You're closing a toy robot's shoulder gearbox on the arm's side. The case ends at z = 0 and the lid goes on towards +z. Origin on the output axis.

The output shaft carries a gear 25.8 mm across and a 20 mm flange that ends at z = 12.3. From there a 10 mm journal runs outwards and needs its outer bearing here. Two fixed 2 mm pins, at (14.5, −3.9) and (8.2, −14.7), end at z = 12.5; their gears end at z = 11.5 and 6.2. The motor lies along x at y = −25.2, from x = −1.2 back to −26.2, and reaches z = 7.5. Its 6 mm front boss ends at x = 0.4 and its 10 mm rear boss at x = −28.2; its two 0.9 mm leads leave backwards at y = −32.2, z = 0.

The torso shells grip the gearbox in a 15.15 mm bore between z = 14.45 and 15.65. The arm weighs about 140 g and can be forced with 0.48 N m. Life is indoors, greased once. Two go in each robot, 120,000 a year.

The outer bearing and the torso's grip share one axis, so one sleeve does both. It is 15 mm across outside, where the torso holds it, and 10.2 mm inside, narrowing to 10.1, where the journal turns. It ends at z = 16.8, past the torso's ribs, and gives the journal about 4 mm of length.

I mould the lid in PA6, like any greased housing where plastic and steel run without bushes. The wall is 1.4 mm.

The depth is stepped. Over the motor 9 mm is enough; over the output gear and the pins it is 14 mm, which leaves the flange 0.3 mm. A lid of 14 mm all over would only take up room in the torso.

Bosses hold the pins' outer ends in parallel 2.04 mm seats and stop 0.3 mm short of the gears. Two screws, at opposite sides of the gears, go down wells in the lid. The lower end of each well fits over a spigot on the case, which brings both ends of every pin into line.

CAD program (FreeCAD, mm):

```python
"""Gearbox lid."""

import math
import FreeCAD as App
import Part
from FreeCAD import Vector


def oblong(x0, x1, y0, y1):
    return [(x0, y0), (x1, y0), (x1, y1), (x0, y1)]


CASE_WALL = 1.4
TAPER = 0.012
PLAY = 0.2
BORE_TAPER = 0.0095
SEAT_L = 6
CLEAR_D = 2.8
POST_D, WELL_D, WELL_BOSS_D, SPIGOT, SEAT = 5.5, 5.4, 8, 1.5, 3.3  # SEAT: the head, from the parting
MODULE = 0.5
PINION = 10
WHEEL = 40
LAST_WHEEL = 50
WORM_WHEEL = 30
WHEEL_W = 3
PINION_W = 4.7
WORM_D = 6
PIN_D = 2
END_PLAY = 0.3
WORM_STAGE = (MODULE * WORM_WHEEL + WORM_D) / 2
MOTOR_D = 20
TAG_X = 7
GEARBOX_DEPTH = 9
LID_DEPTH = 14
CLUTCH_POD = [(-14.9, -6.2, 14), (-14.9, 6.2, 14), (-6.2, 14.9, 14), (5, 14.9, 14)]
GEAR_POD = [*CLUTCH_POD, (20.4, 7.9, 12), (26.8, 1, 12), (26.8, -8, 12), (21.6, -26.6, 5), (14.3, -31.4, 3), (-2.2, -31.4)]
LID_POD = [*CLUTCH_POD, (14.5, 8, 14), (21, -4, 5), (12.5, -21, 4), (-6.2, -15.6, 14)]
MOTOR_POD = [(-29.8, -36.9, 4), (2.5, -36.9, 2), (2.5, -1.5), (-22, -1.5, 5), (-29.8, -14, 4)]
GEARBOX_SCREWS, GEARBOX_TRAIN, WORM_MOTOR_X = [(17.3, -23.4), (-18.5, -7.8)], (-15, -120), -1.2  # the pinion at (8.2, -14.7) clears the output gear by 0.8
WORM_WHEEL_Z = -1.5
SECOND_Z = 2.2
SECOND_W = 6.3
CLUTCH_Z = 6.5
DOG_H = 0.6
JOURNAL_D = 10
FLANGE_T = 2.2


def on_circle(radius, angle, origin=(0, 0)):
    return (origin[0] + radius * math.cos(math.radians(angle)), origin[1] + radius * math.sin(math.radians(angle)))


def inset(corners, by):
    """The outline moved inward."""
    ring = [Vector(c[0], c[1], 0) for c in corners]
    turn = math.copysign(1, sum(a.cross(b).z for a, b in zip(ring, ring[1:] + ring[:1])))
    out = []
    for corner, a, b, c in zip(corners, ring[-1:] + ring, ring, ring[1:] + ring[:1]):
        u, v = (b - a).normalize(), (c - b).normalize()
        sine = u.cross(v).z
        p = b + (v - u) * (by * turn / sine)
        out.append((round(p.x, 12), round(p.y, 12), *(max(r - math.copysign(1, sine * turn) * by, 0.3) for r in corner[2:])))
    return out


def outline(corners, high=0):
    """A closed wire through corners (x, y), or (x, y, radius) where one is rounded."""
    ring, runs = [Vector(c[0], c[1], high) for c in corners], []
    for corner, a, b, c in zip(corners, ring[-1:] + ring, ring, ring[1:] + ring[:1]):
        r = corner[2] if len(corner) > 2 else 0
        if not r:
            runs.append([b])
            continue
        u, v = (a - b).normalize(), (c - b).normalize()
        half = u.getAngle(v) / 2
        reach = min(r / math.tan(half), 0.49 * (a - b).Length, 0.49 * (c - b).Length)
        middle = b + (u + v).normalize() * (reach * (1 - math.sin(half)) / math.cos(half))
        runs.append([b + u * reach, middle, b + v * reach])
    edges = []
    for run, after in zip(runs, runs[1:] + runs[:1]):
        if len(run) > 1:
            edges.append(Part.Arc(*run).toShape())
        edges.append(Part.LineSegment(run[-1], after[0]).toShape())
    return Part.Wire(edges)


def tapered(corners, levels):
    """A solid through the outline at each level (height, inset)."""
    return Part.makeLoft([outline(inset(corners, by), high) for high, by in levels], True, True)


def pod(corners, depth, wall, edge):
    """A drafted tub from the parting, wall inside its skin; edge bevels its bottom."""
    bevel = edge * (1 - wall / 4)
    return tapered(corners, [(-0.3 - wall / 4, wall), (depth - wall - bevel, wall + depth * TAPER),
                             (depth - wall, wall + depth * TAPER + bevel)])


def about(spot, profile):
    """A profile of corners (radius, height) turned about the draw."""
    origin, seam = Vector(spot[0], spot[1], 0), Vector(1, 0.6, 0).normalize()
    points = [origin + seam * r + Vector(0, 0, z) for r, z in profile]
    return Part.Face(Part.makePolygon(points + points[:1])).revolve(origin, Vector(0, 0, 1), 360)


def stud(spot, d, z0, z1, taper=0):
    """A round boss or bore along the draw, d across at z0, that grows by taper towards z1."""
    return about(spot, [(0, z0), (d / 2, z0), (d / 2 + taper * abs(z1 - z0), z1), (0, z1)])


def rib(x0, x1, y0, y1, low=-1, high=50):
    """A drafted rib along the draw, x0 to x1 by y0 to y1 at its free edge low."""
    return tapered(oblong(x0, x1, y0, y1), [(low, 0), (high, -0.8 * TAPER * (high - low))])


def well(spot):
    """The hole that a screw's head goes down."""
    return stud(spot, WELL_D, SEAT, 70, TAPER)


def half_shell(skin, wells, inside, wall):
    """skin(0) hollowed by skin(wall), with the ribs inside it and wells for screw heads."""
    bosses = [stud(spot, WELL_BOSS_D, -2, 60, TAPER) for spot in wells]
    holes = [well(spot).fuse([stud(spot, CLEAR_D, -1, SEAT + 1), stud(spot, POST_D + 0.1, -1, SPIGOT)]) for spot in wells]
    above = Part.makeBox(400, 400, 200, Vector(-200, -200, 0))
    shell = skin(0).common(above).cut(skin(wall).cut([*inside, *bosses]))
    return shell.cut(holes)


def train(wheel, ways):
    """Each shaft's place, from the last wheel back along ways."""
    shafts = [(0, 0)]
    for way in ways:
        shafts.append(on_circle(MODULE * (wheel + PINION) / 2, way, shafts[-1]))
        wheel = WHEEL
    return shafts


def pin_boss(spot, gear_face, d=3.6):
    """The boss in a gear case that reaches a gear's face."""
    return stud(spot, d, gear_face + END_PLAY, 16, TAPER)


def pin_seat(spot, floor, d=PIN_D + 0.04):
    """A bore that is parallel from its floor, and so holds a pin upright."""
    return about(spot, [(0, floor), (d / 2, floor), (d / 2, floor - SEAT_L), (d / 2 + 12 * BORE_TAPER, floor - SEAT_L - 12), (0, floor - SEAT_L - 12)])


GEARBOX_SHAFTS = train(LAST_WHEEL, GEARBOX_TRAIN)
WORM_AT = (GEARBOX_SHAFTS[2][0], GEARBOX_SHAFTS[2][1] - WORM_STAGE)
FLANGE_Z = CLUTCH_Z + WHEEL_W + DOG_H


def gearbox_skin(wall):
    case = pod(GEAR_POD, GEARBOX_DEPTH, wall, 1.5).fuse(pod(MOTOR_POD, GEARBOX_DEPTH, wall, 2.5))
    return case.fuse(pod(inset(LID_POD, 0.05), LID_DEPTH, wall, 0.8))


def gearbox_half(faces, wells):
    _, second, first = GEARBOX_SHAFTS
    y = WORM_AT[1]
    seat = [rib(WORM_MOTOR_X + 0.1, WORM_MOTOR_X + 1.1, y - 12, y + 5, high=16),
            rib(-21, -5, y + MOTOR_D / 2 + 0.1, y + MOTOR_D / 2 + 1.1, high=16)]
    bosses = [pin_boss(spot, face) for spot, face in zip((second, first), faces)]
    shell = half_shell(gearbox_skin, wells, [*seat, *bosses], CASE_WALL)
    return shell.cut([*(pin_seat(spot, LID_DEPTH - CASE_WALL) for spot in (second, first)),
                      Part.makeCylinder(6.1 / 2, 1 - WORM_MOTOR_X, Vector(WORM_MOTOR_X - 1, y, 0), Vector(1, 0, 0)),
                      Part.makeCylinder(3 / 2, 32 - 26.7, Vector(-26.7, y - TAG_X, 0), Vector(-1, 0, 0))])


part = gearbox_half((SECOND_Z + WHEEL_W + SECOND_W, WORM_WHEEL_Z + WHEEL_W + PINION_W), GEARBOX_SCREWS)
part = part.fuse(stud((0, 0), 15, LID_DEPTH - 0.5, LID_DEPTH + 2.8))
part = part.cut(stud((0, 0), JOURNAL_D + PLAY, FLANGE_Z + FLANGE_T, LID_DEPTH + 3, -BORE_TAPER))

result = part.removeSplitter()
Part.show(result)
```
